- Ties together the top of a delivery robot's body: cabin, back frame, outer shells and the removable head.
- Datum: the cabin's axis at the plate's underside; x runs backward.
- Cabin liner below: holes for M4 at (−75, ±70) and (122, 0), screwed from inside the cabin.
- Back frame below: M4 threads at x = 160, y = 0 and ±90.
- Front shell: screwed from in front at x = −124, y = ±45, 22 mm up.
- Side shells: plastic bosses for 3.5 mm tapping screws, ending at y = ±188, x = −5 and 110, 22 mm up; screwed from inside.
- Head: a flat tray 120 mm long, lowered from above onto the plate. Its flat ends at x = −10 and 110. Tabs bent up there have M4 threads 18 mm up, and their outer faces stand at x = −14 (front, y = ±98) and x = 114 (rear, y = ±80).
- Load: a 50 N push on the head.
- 2,400 a year.

Fixings point in four directions here, and bent flanges give each a face square to its screw. The plate is 2 mm DC01, laser-cut and folded.

- **Front flange:** two M4 clinch nuts, since the shell's screws come from outside and the back can't be reached.
- **Side flanges:** plain 4 mm holes, because these screws bite into the shells' bosses.
- **Flat:** three clinch nuts for the liner, and three 4.5 mm holes over the back frame's threads.

Four tabs, 20 mm wide, stand up round the head's tray with 2 mm of play, so it drops in without scraping. Their 5.4 mm holes forgive the bends' tolerance. Screws pull the tray against the front pair only, so these two take a push along x: 25 N × 16 mm on 13.3 mm³ is 30 MPa each.

Reliefs of 4 mm beside each tab keep the bends from tearing the plate. A 150 x 110 mm window opens the middle.

The model, in CadQuery:

```python
"""Roof plate. Its underside lies at z = 0. The cabin's axis is at x = -10, so each x here is 10 less than in the brief.
The heights named ..._Z count from the floor, where the underside is at 762."""

import math
import cadquery as cq

CABIN_Z = 328
CABIN_HEIGHT = 434
ROOF_SCREWS = ((-85, -70), (-85, 70), (112, 0))
SCREW_CLEAR = 4
WIDE_CLEAR = 5.4
ROOF_Z, SHEET = CABIN_Z + CABIN_HEIGHT, 2
TOP_SCREW_Z = 784
SIDE_TOP_SCREWS, SIDE_TOP_Y = (-15, 100), 188
FRONT_TOP_SCREW_Y, FRONT_TOP_X = 45, -134
CLEAR = {3: 3.4, 4: 4.5, 5: 5.5, 6: 6.6, 12: 13.5}  # ISO 273, medium
CLINCH = {3: (6.3, 1.5, 4.2), 4: (7.9, 2, 5.4)}
CORNER = 4
RELIEF = 4
FRAME_HEAD = (26, 240)
FRAME_HEAD_SCREWS = ((150, -90), (150, 0), (150, 90))
ROOF_REAR_X, ROOF_FLANGE, ROOF_WINDOW = 160, 28, (20, 150, 110)
TRAY_X = 40
TRAY_SIZE = (120, 312)
TRAY_TAB, TRAY_TAB_Y, TRAY_SCREW_Z, TRAY_PLAY = (8, 20), (98, 80), 780, 2


def both_sides(points):
    """Each point and its mirror image across the middle plane y = 0."""
    return [(p[0], side * p[1], *p[2:]) for p in points for side in (-1, 1)]


def flange(length, width, holes, hole_d, corner=CORNER):
    """An upright flange with its bend, which starts at the origin and heads along x.
    The holes are given as (distance from the end of the bend, y)."""
    inner, outer = SHEET, 2 * SHEET
    top, c = outer + length, math.sqrt(0.5)
    body = (
        cq.Workplane("XZ")
        .moveTo(0, 0)
        .threePointArc((outer * c, outer - outer * c), (outer, outer))
        .lineTo(outer, top)
        .lineTo(inner, top)
        .lineTo(inner, outer)
        .threePointArc((inner * c, outer - inner * c), (0, SHEET))
        .close()
        .extrude(width / 2, both=True)
        .edges("|X and >Z")
        .fillet(corner)
    )
    drills = (
        cq.Workplane("YZ")
        .pushPoints([(y, outer + x) for x, y in holes])
        .circle(hole_d / 2)
        .extrude(3 * SHEET)
    )
    return body.cut(drills)


def fold(piece, at, heading):
    """A flange set at its place on the plate."""
    return piece.rotate((0, 0, 0), (0, 0, 1), heading).translate((*at, 0))


TRAY_TABS = [(way, TRAY_X + way * TRAY_SIZE[0] / 2, side * y) for way, y in zip((-1, 1), TRAY_TAB_Y) for side in (-1, 1)]


def tray_tab(z):
    """A tab that stands up from a plate at the height z, with a hole for one of the head's screws."""
    hole = TRAY_SCREW_Z - z - 2 * SHEET
    return flange(hole + TRAY_TAB[0], TRAY_TAB[1], [(hole, 0)], WIDE_CLEAR)


def roof_plate():
    """The head's tray drops between four tabs with play. Two screws draw it to the front pair; two more, tight in the tray, reach into the rear pair as pegs."""
    tabs = [(way, x + way * 4 * SHEET + TRAY_PLAY * (way > 0), y) for way, x, y in TRAY_TABS]
    lap, hole = 15, TOP_SCREW_Z - ROOF_Z - 2 * SHEET
    front, side, (first, last) = FRONT_TOP_X + 2 * SHEET, SIDE_TOP_Y - 2 * SHEET, SIDE_TOP_SCREWS
    half = [(ROOF_REAR_X, FRAME_HEAD[1] / 2), (last + lap, FRAME_HEAD[1] / 2), (last + lap, side), (first - lap, side), (first - lap, side - 10),
            (front + 10, FRONT_TOP_SCREW_Y + lap), (front, FRONT_TOP_SCREW_Y + lap)]
    roof = (
        cq.Workplane("XY")
        .polyline(half + [(x, -y) for x, y in half[::-1]])
        .close()
        .extrude(SHEET)
    )
    window = (
        cq.Workplane("XY")
        .center(ROOF_WINDOW[0], 0)
        .rect(*ROOF_WINDOW[1:])
        .extrude(SHEET)
        .edges("|Z")
        .fillet(12)
    )
    slots = (
        cq.Workplane("XY")
        .pushPoints([(x - way * (20 - RELIEF), y) for way, x, y in tabs])
        .rect(40, TRAY_TAB[1] + 2 * RELIEF)
        .extrude(SHEET)
    )
    tongues = (
        cq.Workplane("XY")
        .pushPoints([(x + way * RELIEF / 2, y) for way, x, y in tabs])
        .rect(RELIEF, TRAY_TAB[1])
        .extrude(SHEET)
    )
    nut_holes = cq.Workplane("XY").pushPoints(ROOF_SCREWS).circle(CLINCH[4][2] / 2).extrude(SHEET)
    frame_holes = cq.Workplane("XY").pushPoints(FRAME_HEAD_SCREWS).circle(CLEAR[4] / 2).extrude(SHEET)
    roof = roof.cut(window).cut(slots).union(tongues).cut(nut_holes).cut(frame_holes)

    for way, x, y in tabs:
        roof = roof.union(fold(tray_tab(ROOF_Z), (x, y), 90 + 90 * way))

    front_width, side_width = 2 * (FRONT_TOP_SCREW_Y + lap), last - first + 2 * lap
    front_wall = flange(ROOF_FLANGE, front_width, both_sides([(hole, FRONT_TOP_SCREW_Y)]), CLINCH[4][2])
    side_wall = flange(ROOF_FLANGE, side_width, both_sides([(hole, (last - first) / 2)]), SCREW_CLEAR)
    roof = roof.union(fold(front_wall, (front, 0), 180))
    for way in (-1, 1):
        roof = roof.union(fold(side_wall, ((first + last) / 2, way * side), 90 * way))
    return roof


result = roof_plate()
```
